- Each test cell plugs onto one of these, through which warm medium enters from below. An instrument has seven: 420 a year.
- Datum: the top face of a PVC mount block, on the cell's axis.
- Medium arrives through a 2.5 mm hole in the block. A recess up to 8 mm wide and 9 mm deep may be made over it.
- A 2 mm soft silicone disc lies on the block, with a 10.3 mm hole. It must not lift when the cell is pulled off.
- The cell's foot has a 9.1 mm bore from 4.4 to 9 mm above datum. Below that it flares to 11.2 mm at 3 mm. It comes straight down and must seal here. When clamped, it squeezes the disc by a tenth and so stands 0.2 mm lower.
- Pressure up to 3 bar, at 37 °C, pH 1 to 8.
- It wears, and must be changed from above with the block in place.

Changing it from above calls for a screwed part with its drive in the top. It is turned from PPSU rod, which suits warm acidic media, and a 3 mm hexagon socket is broached 4 mm deep.

An M8 × 1 thread holds it in the recess. The shoulder stops on the block's face, so the end stands exactly 1.15 mm off the recess floor and squeezes a 1.5 mm O-ring by 23%, however hard it is tightened.

Above the block, a 10.6 mm neck stretches the disc's hole slightly. An 11.9 mm lip starts 1.7 mm up, presses the 2 mm disc by 15% and keeps it down when a cell leaves. The lip ends at 2.7 mm, just under the cell: 0.3 mm clear at first, and 0.1 mm when the cell is clamped.

The 9 mm spigot rises to 8.5 mm, half a millimetre short of the bore's end, or 0.3 mm when the cell is clamped. Its groove has a 6.6 mm floor, which gives a 1.5 mm O-ring 17% squeeze in the cell. About 1.5 mm of wall remains between groove and hexagon. The flow bore is 2 mm.

The model, in build123d:

```python
"""Seat spigot. Screwed in from above with a 3 mm key, so that it is changed in place. The lip squeezes the silicone disc by 15% and keeps it down when the cell lifts."""

import math
from build123d import *

def ring(radius, count, start=0):
    turns = [math.radians(start + 360 * k / count) for k in range(count)]
    return [(radius * math.cos(a), radius * math.sin(a)) for a in turns]


BRIDGE_Z = (161, 181)
BLOCK_Z = (BRIDGE_Z[1], 203)
GASKET_T = 2
SEAT_Z = BLOCK_Z[1] + GASKET_T
SEAT_RING_Z = SEAT_Z + 4.2
SEAT_THREAD = 8
SEAT_DEEP = 9
SEAT_SEAL = (4, 1.5, 1.15)
SEAT_KEY = (3, 4)
CUT = Mode.SUBTRACT
WAY = {"x": Vector(1, 0, 0), "y": Vector(0, 1, 0), "z": Vector(0, 0, 1)}


def plane(axis, level):
    """The sketch plane across an axis; its coordinates are (y, z), (x, z) or (x, y). A Plane may stand for the axis."""
    if isinstance(axis, Plane):
        return axis.offset(level)
    return {"x": Plane.YZ.offset(level), "y": Plane.XZ.offset(-level), "z": Plane.XY.offset(level)}[axis]


def push(sketch, axis, span, mode):
    way = axis.z_dir if isinstance(axis, Plane) else WAY[axis]
    extrude(sketch, amount=abs(span[1] - span[0]), dir=way * math.copysign(1, span[1] - span[0]), mode=mode)


def outline(points, on=Plane.XY):
    """A polygon; a third number rounds that corner."""
    with BuildSketch(on) as s:
        Polygon(*(p[:2] for p in points), align=None)
        for u, v, r in (p for p in points if len(p) == 3):
            fillet(s.vertices().sort_by_distance((u, v, 0))[0], r)
    return s.sketch


def prism(axis, span, points, mode=Mode.ADD):
    push(outline(points, plane(axis, span[0])), axis, span, mode)


def pins(axis, span, d, points=((0, 0),), mode=Mode.ADD):
    with BuildSketch(plane(axis, span[0])) as s:
        with Locations(*points):
            Circle(d / 2)
    push(s.sketch, axis, span, mode)


def holes(axis, span, d, points=((0, 0),)):
    pins(axis, span, d, points, CUT)


def hexagon(span, across_flats, mode=Mode.ADD):
    prism("z", span, ring(across_flats / math.sqrt(3), 6), mode)


def turned(profile, mode=Mode.ADD):
    """A body of revolution about z from (radius, z) points."""
    revolve(outline(profile, Plane.XZ), Axis.Z, mode=mode)


def groove(r, floor, z, width=2):
    """The four profile points of a ring groove that begins at z."""
    return [(r, z), (floor, z), (floor, z + width), (r, z + width)]


SPIGOT_R, SPIGOT_GROOVE = 4.5, 3.3  # takes an O-ring 6.5 x 1.5 and plugs into a bore of 9.1

seat, lip, neck, core, tip, (key, deep) = GASKET_T, 5.97, 5.3, 3.35, SEAT_SEAL[2] - SEAT_DEEP, SEAT_KEY
r, top = SEAT_THREAD / 2, seat + 6.5
with BuildPart() as p:
    turned([(0, tip), (core, tip), (core, -6.5), (r, -5.8), (r, -1.5), (core, -1.5), (core, 0), (neck, 0), (neck, seat - 0.3), (lip, seat - 0.3), (lip, seat + 0.7), (SPIGOT_R, seat + 0.7),
            *groove(SPIGOT_R, SPIGOT_GROOVE, SEAT_RING_Z - 1 - BLOCK_Z[1]), (SPIGOT_R, top - 0.6), (SPIGOT_R - 0.4, top), (0, top)])
    holes("z", (tip, top), 2)
    holes("z", (top - deep - 1, top), key)
    hexagon((top - deep, top), key, CUT)

result = p.part
```
